Please design the pane that closes the lowest rear opening of a laminating machine. It keeps hands away from a carriage that moves at up to 120 mm/s, and the operator must be able to see through it.

The opening between the aluminium frame members is 805 mm wide and 782.5 mm high. All four members have a slot facing the opening, 8.2 mm wide and 12.2 mm deep, in which a soft U strip will hold the pane's edge. The pane goes in from above before the next rail closes the opening.

Expect people to lean on it and trolleys to knock it. The room is a clean room and the pane is wiped often; allow for 30 K of temperature change. We need 12 a year.

The pane must be clear and survive knocks, so I use polycarbonate; acrylic would crack sooner. It is routed flat from 4.76 mm sheet, which needs no tooling.

In the 8.2 mm slot that thickness leaves 1.72 mm on each face for the soft strip, so the pane can't rattle.

The edge reaches 8 mm into each slot, which makes the pane 821 x 798.5 mm. It stays 4.2 mm short of each slot's floor. Polycarbonate grows about 42 millionths per kelvin more than the aluminium: 821 x 0.000042 x 30 = 1 mm, well inside that room. A bite of 12 mm would leave almost none.

The corners have a 3 mm radius. There are no holes, since the slots hold the pane all round.

CAD program (CadQuery, mm):

```python
"""Rear low guard."""

import cadquery as cq

P = 45
WIDTH = 895
POST_FOOT = 20
CROSS_L = WIDTH - 2 * P
BASE_Z = POST_FOOT + P / 2
MID_RAILS = (870, 1683)
GUARD_T, GUARD_BITE, GUARD_R = 4.76, 8, 3


def guard_outline(width, bay_low, bay_high):
    """The pane, measured from the middle of the rail under it."""
    low, high = P / 2 - GUARD_BITE, bay_high - P / 2 + GUARD_BITE - bay_low
    return (
        cq.Sketch()
        .push([(0, (low + high) / 2)])
        .rect(width + 2 * GUARD_BITE, high - low)
        .reset()
        .vertices()
        .fillet(GUARD_R)
        .reset()
    )


guard = (
    cq.Workplane("XY")
    .placeSketch(guard_outline(CROSS_L, BASE_Z, MID_RAILS[0]))
    .extrude(GUARD_T)
)

result = guard
```
